The robot's camera platform swings about a horizontal axis. A servo drives one end; your bracket carries the other, undriven end.

With the tilt axis as datum:

- It turns on a fixed plastic stub axle, 5 mm in diameter and 5.5 mm long, which stands out from a wall. Leave 0.5 mm between bracket and wall. The bracket is pushed on from the axle's free end.
- The platform is a plate 18 mm wide and 1.5 mm thick, its upper face 13.5 mm below the axis. Two thread-forming screws, 2 × 6 mm, come up through it, 5.6 mm either side of the axis and 3.25 mm from the wall.

It swings 90° each way. The platform and camera weigh up to 40 g, shared with the driven end, and a hard landing multiplies that by 13. The axle may lie slightly off the servo's line, and the swing must not bind. Ten a year.

Even the whole 40 g at 13 g is only about 5 N, so fit and screw grip set the sizes, not strength. Printing in nylon powder suits ten small brackets a year, and PA12 runs dry on a plastic axle at this load and slow swing.

The bore is 5.5 mm on the 5 mm axle. That play takes up an axle slightly out of line with the servo, which would otherwise make the swing bind. The price is a little looseness at the camera. A small countersink on the side facing the wall leads the axle in.

The body is 5.5 mm thick, so more than 4 mm of the axle carries, after the 0.5 mm gap and the countersink. Its foot is 16.4 mm wide, inside the platform's 18 mm, and has two 1.6 mm pilots 5.5 mm deep. The screws reach 4.5 mm into them. Above the foot the sides taper to a 5.2 mm radius round the bore, which leaves about 2.4 mm of wall.

The model, in build123d:

```python
"""Idler bracket."""

from build123d import *

THIN = 1.5
TAP_PILOT = 1.6
TILT_Z = 64
MOUNT_W = 16.4
AXLE_D = 5
BRACKET_T = 5.5
AXLE_PLAY = 0.5
PLATFORM_Z = 49
PLATFORM_SCREW = 5.6


def rod_along(start, way, d, length):
    return Solid.make_cylinder(d / 2, length, Plane(start, z_dir=way))


def hanger():
    """The bracket before its bore. x runs along the tilt axis, from 0 at the outer face to the thickness at the face toward the wall."""
    foot = PLATFORM_Z + THIN - TILT_Z
    with BuildPart() as body:
        with BuildSketch(Plane.YZ):
            Polygon((-MOUNT_W / 2, foot), (MOUNT_W / 2, foot), (MOUNT_W / 2, foot + 6.5), (5.2, 0), (-5.2, 0), (-MOUNT_W / 2, foot + 6.5), align=None)
            Circle(5.2)
        extrude(amount=BRACKET_T)
        for y in (-PLATFORM_SCREW, PLATFORM_SCREW):
            add(rod_along((BRACKET_T / 2, y, foot), (0, 0, 1), TAP_PILOT, 5.5), mode=Mode.SUBTRACT)
    return body.part


body = hanger()
with BuildPart() as bracket:
    add(body)
    with Locations(Plane.YZ.offset(BRACKET_T)):
        CounterSinkHole((AXLE_D + AXLE_PLAY) / 2, AXLE_D / 2 + 0.7, counter_sink_angle=90)

result = bracket.part
```
